- Job: right half of a toy unicorn's head, with its ear and half of the horn. It hides two lamps and holds the lead cord.
- Datum: X forward, Y up, Z to the right from the toy's mid-plane.
- Neck: upright oval at X 36, half axes 13 mm (X) and 11.5 mm (Z), with a groove 1.6 mm high at Y 97.7 between two flanges.
- Left half: meets at Z 0. It has 2.4 mm pegs at (55.5, 108) and (53, 132), 3.6 mm long, and a cored boss for a 2.3 × 14 mm screw at (27.3, 127.5).
- Mane: its 2.4 mm pegs cross the mid-plane at (42.5, 148) and (7.8, 113.5), leaving 1.3 mm each side for a lug.
- Lamps: 3 mm, on the mid-plane, flanges at (33.6, 141.9) and (14.2, 121.6).
- Cord: 2 mm, under the chin; a 20 N tug, half on this piece.
- Indoors, handled by children. 200,000 a year.

The head is mostly appearance, so I make it a 1.5 mm ABS shell, injection moulded and drawn sideways. That direction forms the screw well, the peg sockets and the half seats for the lamps without side actions. Only the undercut behind the ear needs a slide.

A bulkhead inside enters the neck's groove, so closing the two halves locks the head on without another screw. The one screw sits in a 5.2 mm well under the ear, with its seat 2.8 mm from the mid-plane. The sockets have three small ribs that crush on the pegs by 0.2 mm, which takes up moulding tolerance.

Two lugs, each 1.2 mm thick with a 2.6 mm hole, stand on crown and nape for the mane's pegs. The eyelet is a ring split through its 1.9 mm wire, with a 3 mm bore; both halves together see about 23 MPa at 20 N. The horn is hollow, to keep its wall near the shell's.

CAD program (CadQuery, mm):

```python
"""Head right."""

import math
import cadquery as cq

WALL = 1.5  # of the shells
DRAFT, FIT_DRAFT = 0.75, 0.6  # degrees, on bosses and ribs, and on faces that fit
LEAN = math.tan(math.radians(2))  # draft of the skins
SKIRT = 1.0  # skins run on so far under the parting plane
PLAY = 0.15  # between mouldings that nest
CRUSH, CRUSH_RIB = 0.2, 0.35  # interference of pegs on the ribs in their sockets, and a rib's radius
HEAD = (
    [(12, 116.5),
     (17, 132.5, 17, 101, 18),
     (26, 141.3, 26, 92.3, 26, 2.2, 2),
     (37, 144, 37, 89.5, 27.8, 2.2, 2.1),
     (48, 143, 48, 90.7, 24.3, 2.1, 2.1),
     (55, 140, 56, 93.5, 18.5, 2, 2, 0.51),
     (59.5, 135.5, 60.5, 96.5, 13.9, 2, 2, 0.54),
     (62, 129, 62.5, 99.5, 11.5, 1.9, 2.1, 0.6),
     (63.5, 121.5, 64, 102, 10.5, 2, 2.2, 0.55),
     (65.3, 118.8, 65.6, 102.8, 10.1, 2.3, 2.2),
     (68.5, 118.5, 68.5, 103.7, 9.2, 2.5, 2.2, 0.45),
     (71.5, 116, 71.5, 106.7, 5.8, 2.3, 2.2, 0.45),
     (72.8, 111.8)],
    (76, 49),
    (0.6, (68.3, 115, 2.6), (67.5, 113.5, 2.6)),  # nostril
    (-0.9, (60.3, 104.6, 1.4), (61.5, 102.9, 1.7), (63, 101.8, 1.8)))  # smile
LIP = ([(52, 98), (56, 103, 56, 94.8, 7.6), (60, 102.4, 60, 95, 6.6), (63, 101.6, 63, 95.8, 4.2), (65, 99)], (18, 13))
TONGUE = ([(57.5, 102), (60, 104.6, 60, 99.4, 6.8), (62.5, 104.6, 62.5, 99.6, 5.2), (64.6, 104.2, 64.4, 100.4, 2.9), (65.7, 102.4)], (16, 13))
EAR = (
    [(30, 126),
     (32.5, 137, 20, 121, 4.2, 3, 3),
     (26, 142, 14, 126, 4.4, 3.6, 3.6),
     (19, 145, 9, 130.5, 4.4, 3.6, 3.6),
     (12.5, 146, 5.7, 136.5, 4.3, 3.2, 3.2),
     (8, 145.5, 4.8, 141, 3.6, 2.5, 2.5),
     (5.6, 144.2)],
    (40, 37),
    (-2.6, (21, 131, 5.5), (15.5, 136, 6.3), (9.7, 141.3, 2.6)))  # hollow
CLEAR_D = 2.5
WELL_D = 5.2
WELL_BOSS_D, SEAT = 7.4, 2.8
PEG_D, PEG_BOSS_D = 2.4, 4.6
HEAD_SCREW = (27.3, 127.5)
HEAD_PEGS = [(55.5, 108), (53, 132)]
NECK_X, NECK_RADII = 36, (13, 11.5)
BULKHEAD_Y = (97, 98.4)
HORN_FOOT, HORN_SLANT = (54, 140.5), 21
HORN = [(5.9, -4), (5.3, 5.2), (4.3, 12), (2.9, 21.3)]  # radius and height at its foot, two rings and tip
HORN_RING = 0.3
EAR_ROOT, EAR_WAY, EAR_TILT = (23.5, 131.5, 15.5), 142, 14
HEART, HEART_WIDTH, HEART_TOP, HEART_DOME = (16, 135), 9, 22.2, 8
EYE_CORNERS = [(60.6, 119.4), (45.5, 127.3)]
EYE_LIDS = [[(58.8, 125.5), (54.8, 129.7), (50, 130)], [(48.5, 121), (53.5, 117.3), (57.7, 117.3)]]
EYE_PROUD, EYE_GROOVE = 0.4, (0.08, 0.4)  # the groove round it: its width as a share of the eye, and its depth
EYELET, EYELET_BORE, EYELET_WIRE = (54, 91.6), 3, 1.9
MANE_LAMPS = [((33.6, 141.9), 100), ((14.2, 121.6), 168)]  # flange and aim of each
FINS, FIN_D, FIN_THICK = [((42.5, 148), 85), ((7.8, 113.5), 187)], 6.4, 1.2  # lugs on the crown and the nape that the mane is pegged through


def polar(at, length, way):
    """The point so far from another, in the direction way (degrees)."""
    return at[0] + length * math.cos(math.radians(way)), at[1] + length * math.sin(math.radians(way))


def phase(way):
    """The angle of a complex number."""
    return math.atan2(way.imag, way.real)


def totals(steps, start=0):
    """The running totals of the steps, from the start on."""
    run = [start]
    for step in steps:
        run.append(run[-1] + step)
    return run


def span(knots, s):
    """The index of the gap between knots that s lies in."""
    return min(sum(knot <= s for knot in knots), len(knots) - 1) - 1


def through(knots, values):
    """A smooth curve through the values that doesn't overshoot a step."""
    gaps = [b - a for a, b in zip(knots, knots[1:])]
    rates = [(b - a) / g for a, b, g in zip(values, values[1:], gaps)]
    slopes = [(p * h + q * g) / (g + h) for p, q, g, h in zip(rates, rates[1:], gaps, gaps[1:])]
    slopes = [math.copysign(min(abs(s), 2.5 * abs(p), 2.5 * abs(q)), s) for s, p, q in zip(slopes, rates, rates[1:])]
    slopes = [2 * rates[0] - slopes[0], *slopes, 2 * rates[-1] - slopes[-1]]

    def value(s):
        k = span(knots, s)
        t, g = (s - knots[k]) / gaps[k], gaps[k]
        return (1 - t) ** 2 * ((1 + 2 * t) * values[k] + t * g * slopes[k]) + t * t * ((3 - 2 * t) * values[k + 1] + (t - 1) * g * slopes[k + 1])

    return value


def spaced(items, steps, count):
    """So many items at even distances along a chain of them."""
    run, out = totals(steps), []
    for i in range(count):
        s = run[-1] * i / (count - 1)
        k = span(run, s)
        out.append(tuple(a + (b - a) * (s - run[k]) / steps[k] for a, b in zip(items[k], items[k + 1])))
    return out


def arch(x, y, turn, half, high, full_a, full_b, crown, count):
    """Points on one section, from foot a over the crown to foot b."""
    points = []
    for k in range(count):
        t = math.pi / 2 * (1 - math.cos(math.pi * k / (count - 1)))
        full, reach = (full_a, crown) if t < math.pi / 2 else (full_b, crown - 1)
        c, s = abs(math.cos(t)), abs(math.sin(t))
        r = (c**full + s**full) ** (-1 / full)
        across = half * (2 * crown - 1 - 2 * reach * r * c)
        points.append((x + across * math.cos(turn), y + across * math.sin(turn), (high + SKIRT) * r * s - SKIRT))
    return points


def arches(rows, along, across):
    """Sections at even steps from tip to tip. Widths and heights are blended as squares, which rounds the tips."""
    ways = [complex(r[2] - r[0], r[3] - r[1]) for r in rows[1:-1]]
    turns = totals([phase(b / a) for a, b in zip(ways, ways[1:])], phase(ways[0]))
    table = [((r[0] + r[2]) / 2, (r[1] + r[3]) / 2, t, abs(w / 2) ** 2, (r[4] + SKIRT) ** 2, *r[5:], *(2, 2, 0.5)[len(r) - 5 :]) for r, w, t in zip(rows[1:-1], ways, turns)]
    table = [(*rows[0], table[0][2], 0, 0, *table[0][5:]), *table, (*rows[-1], table[-1][2], 0, 0, *table[-1][5:])]
    knots = totals(math.dist(a[:2], b[:2]) for a, b in zip(table, table[1:]))
    curves = [through(knots, column) for column in zip(*table)]

    def section(s, count):
        x, y, turn, half, high, *shape = (curve(s) for curve in curves)
        return arch(x, y, turn, math.sqrt(max(half, 0)), math.sqrt(max(high, 0)) - SKIRT, *shape, count)

    fine = [knots[-1] * (1 - math.cos(math.pi * k / 800)) / 2 for k in range(801)]
    fine = [(s, ends) for s in fine if (ends := section(s, 3))[1][2] > -0.4 * SKIRT]
    steps = [sum(map(math.dist, a, b)) for (_, a), (_, b) in zip(fine, fine[1:])]
    sections = [section(s, 161) for s, in spaced([(s,) for s, _ in fine], steps, along)]
    return [spaced(points, list(map(math.dist, points, points[1:])), across) for points in sections]


def relief(x, y, strokes):
    """How far ridges (+) and furrows (-) lift the skin there. A stroke is (lift, (x, y, half width), ...)."""
    total, p = 0, complex(x, y)
    for lift, *beads in strokes:
        nearest = 1
        for (ax, ay, ar), (bx, by, br) in zip(beads, beads[1:]):
            a, way = complex(ax, ay), complex(bx - ax, by - ay)
            t = min(max(((p - a) / way).real, 0), 1)
            nearest = min(nearest, abs(p - a - t * way) / (ar + (br - ar) * t))
        total += lift * (1 - nearest**2) ** 2
    return total


def flowing(stroke):
    """The stroke with its corners rounded off."""
    lift, *beads = stroke
    if len(beads) > 2:
        curves = [through(range(len(beads)), column) for column in zip(*beads)]
        beads = [tuple(curve(k / 4) for curve in curves) for k in range(4 * len(beads) - 3)]
    return lift, *beads


def net(form, grow=0.0, plain=False):
    """The points of a skin, grown outward (+) or inward (-); plain leaves its strokes off."""
    rows, (along, across), *strokes = form
    grid, strokes = arches(rows, along, across), [] if plain else [flowing(s) for s in strokes]

    def normal(i, j):
        u = cq.Vector(grid[min(i + 1, along - 1)][j]) - cq.Vector(grid[max(i - 1, 0)][j])
        v = cq.Vector(grid[i][min(j + 1, across - 1)]) - cq.Vector(grid[i][max(j - 1, 0)])
        return u.cross(v).normalized()

    def point(i, j):
        (x, y, z), (nx, ny, nz) = grid[i][j], (normal(i, j) * outward).toTuple()
        lift = grow + relief(x, y, strokes)
        z += lift * nz * min(1, (z + SKIRT) / (2 * SKIRT))
        return x + nx * (lift - LEAN * z), y + ny * (lift - LEAN * z), z

    outward = math.copysign(1, normal(along // 2, across // 2).z)
    return [[point(i, j) for j in range(across)] for i in range(along)]


def skin(form, grow=0.0, plain=False):
    """The solid half body of a form."""
    grid = [[cq.Vector(p) for p in row] for row in net(form, grow, plain)]
    for end in (0, -1):  # the two end sections are flat, so that they can be capped
        a, b, count = grid[end][0], grid[end][-1], len(grid[end]) - 1
        grid[end] = [a + (b - a) * ((1 - math.cos(t)) / 2) + cq.Vector(0, 0, 0.4 * SKIRT * math.sin(t)) for t in (math.pi * k / count for k in range(count + 1))]
    sections = [
        cq.Wire.assembleEdges([cq.Edge.makeSpline(p, parameters=list(range(len(p)))), cq.Edge.makeLine(p[-1], p[0])])
        for p in grid
    ]
    return cq.Workplane(obj=cq.Solid.makeLoft(sections))


def post(at, d, z0, z1, flare=DRAFT):
    """A round post along Z, d across at z0. It widens toward z1 by flare (degrees)."""
    foot, high = cq.Vector(*at, z0), z1 - z0
    if flare:
        solid = cq.Solid.makeCone(d / 2, d / 2 + high * math.tan(math.radians(flare)), high, foot)
    else:
        solid = cq.Solid.makeCylinder(d / 2, high, foot)
    return cq.Workplane(obj=solid)


def block(x0, x1, y0, y1, z0, z1, flare=DRAFT):
    """A block with these sides at z0. It widens toward z1 by flare (degrees)."""
    wide, deep, grow = x1 - x0, y1 - y0, 2 * (z1 - z0) * math.tan(math.radians(flare))
    return (
        cq.Workplane("XY", origin=((x0 + x1) / 2, (y0 + y1) / 2, z0))
        .rect(wide, deep)
        .workplane(offset=z1 - z0)
        .rect(wide + grow, deep + grow)
        .loft(ruled=True)
    )


def oval(x, radii, y0, y1):
    """An upright oval column on the parting plane."""
    return cq.Workplane("XZ", origin=(x, y0, 0)).ellipse(*radii).extrude(y0 - y1)


def aimed(at, way):
    """A frame on the parting plane whose Z points along way."""
    return cq.Plane(origin=(*at, 0), xDir=(0, 0, -1), normal=(*polar((0, 0), 1, way), 0))


def under():
    """All that lies under the parting plane."""
    return cq.Workplane("XY", origin=(-140, -80, -25)).box(260, 260, 25, centered=False)


def peg_boss(at):
    """The socket for a peg, with three ribs that crush."""
    socket = post(at, PEG_D + 0.2, 0, 15, -FIT_DRAFT)
    for k in range(3):
        rib = polar(at, (PEG_D - CRUSH) / 2 + CRUSH_RIB, 120 * k)
        socket = socket.cut(post(rib, 2 * CRUSH_RIB, 0, 15, FIT_DRAFT))
    return post(at, PEG_BOSS_D, 0, 32).cut(socket)


def lamp_seat(at, way):
    """A rib for a 3 mm LED, and the groove for its flange with the hole for its dome and leads."""
    rib = block(-1.6, 1.6, -3.2, 3.2, 0, 16).rotate((0, 0, 0), (0, 0, 1), way).translate((*at, 0))
    return rib, [
        cq.Workplane(aimed(at, way)).workplane(offset=-half).circle(d / 2).extrude(2 * half)
        for d, half in ((3.2, 2.6), (3.95, 0.56))
    ]


def horn(grow=0.0):
    """A cone with a round tip, stepped at its two rings."""
    tip, top = HORN[-1]
    rings = [(r + grow - step, h + step / 2) for r, h in HORN[1:-1] for step in ((0,) if grow else (0, HORN_RING))]
    return (
        cq.Workplane(aimed(HORN_FOOT, -HORN_SLANT))
        .polyline([(0, HORN[0][1]), (HORN[0][0] + grow, HORN[0][1]), *rings, (tip + grow, top)])
        .threePointArc(polar((0, top - 0.3), tip + grow, 48), (0, top + tip + grow - 0.3))
        .close()
        .revolve(360, (0, 0, 0), (0, 1, 0))
    )


def ear():
    hinge = (*polar(EAR_ROOT, 1, EAR_WAY + 90), EAR_ROOT[2])
    return skin(EAR).cut(under()).translate((0, 0, EAR_ROOT[2])).rotate(EAR_ROOT, hinge, -EAR_TILT)


def heart():
    lobe = HEART_WIDTH / 4
    dome = cq.Workplane(aimed(HEART, 0)).sphere(HEART_DOME).translate((0, 0, HEART_TOP - HEART_DOME))
    return (
        cq.Workplane("XY", origin=(*HEART, HEART_TOP - 3.4))
        .moveTo(0, 0.9 * lobe)
        .threePointArc((1.3 * lobe, 1.55 * lobe), (2 * lobe, 0.3 * lobe))
        .threePointArc((1.3 * lobe, -lobe), (0, -1.8 * lobe))
        .threePointArc((-1.3 * lobe, -lobe), (-2 * lobe, 0.3 * lobe))
        .threePointArc((-1.3 * lobe, 1.55 * lobe), (0, 0.9 * lobe))
        .close()
        .extrude(4)
        .intersect(dome)
    )


def almond(size):
    """The eye's outline at so many times its size, drawn through the face."""
    outline = EYE_CORNERS + EYE_LIDS[0] + EYE_LIDS[1]
    middle = [sum(column) / len(outline) for column in zip(*outline)]
    front, rear, *lids = [tuple(m + (c - m) * size for m, c in zip(middle, p)) for p in outline]
    return (
        cq.Workplane("XY", origin=(0, 0, 5))
        .moveTo(*front)
        .spline([*lids[:3], rear], includeCurrent=True)
        .spline([*lids[3:], front], includeCurrent=True)
        .close()
        .extrude(25)
    )


def head_outside():
    """The outside, with the well for the screw."""
    head = (
        skin(HEAD)
        .cut(almond(1 + EYE_GROOVE[0]).cut(skin(HEAD, -EYE_GROOVE[1], plain=True)))
        .union(almond(1 - EYE_GROOVE[0]).intersect(skin(HEAD, EYE_PROUD, plain=True)))
    )
    for feature in (skin(LIP), skin(TONGUE), horn(), ear(), heart()):
        head = head.union(feature)
    eyelet = (
        cq.Workplane("YZ", origin=(*EYELET, 0))
        .moveTo((EYELET_BORE + EYELET_WIRE) / 2, 0)
        .circle(EYELET_WIRE / 2)
        .revolve(360, (0, 0, 0), (0, 1, 0))
    )
    head = head.union(eyelet)
    for at, way in FINS:
        fin = (
            cq.Workplane("XY", origin=(*polar(at, -3, way), -SKIRT / 4))
            .slot2D(6 + FIN_D, FIN_D, way)
            .extrude(FIN_THICK + SKIRT / 4)
        )
        head = head.union(fin).cut(post(at, PEG_D + 0.2, -2, 2, 0))
    return head.cut(post(HEAD_SCREW, WELL_D, SEAT, 32)).cut(post(HEAD_SCREW, CLEAR_D, -2, SEAT + 1, 0))


def head_inside():
    """The inside: the bulkhead that sits between the neck's flanges, the lamps' seats, and the bosses."""
    room = (
        skin(HEAD, -WALL)
        .union(skin(LIP, -WALL))
        .union(horn(-WALL))
        .cut(block(27, 53, BULKHEAD_Y[0] + 0.2, BULKHEAD_Y[1] - 0.2, 0, 25, 0.6))
        .union(oval(NECK_X - 0.1, [r + 0.75 for r in NECK_RADII], 80, BULKHEAD_Y[0] - 0.3))
        .union(oval(NECK_X, [r + PLAY for r in NECK_RADII], 90, BULKHEAD_Y[1] + 2))
    )
    for at, way in MANE_LAMPS:
        rib, bores = lamp_seat(at, way)
        room = room.cut(rib)
        for bore in bores:
            room = room.union(bore)
    room = room.union(under()).cut(post(HEAD_SCREW, WELL_BOSS_D, 0, 32))
    for at in HEAD_PEGS:
        room = room.cut(peg_boss(at))
    return room


outside = head_outside()
inside = head_inside()
base = cq.Workplane("XY", origin=(-135, -75, -15 - SKIRT / 2)).box(250, 250, 15, centered=False)

result = outside.union(base).cut(inside)
```
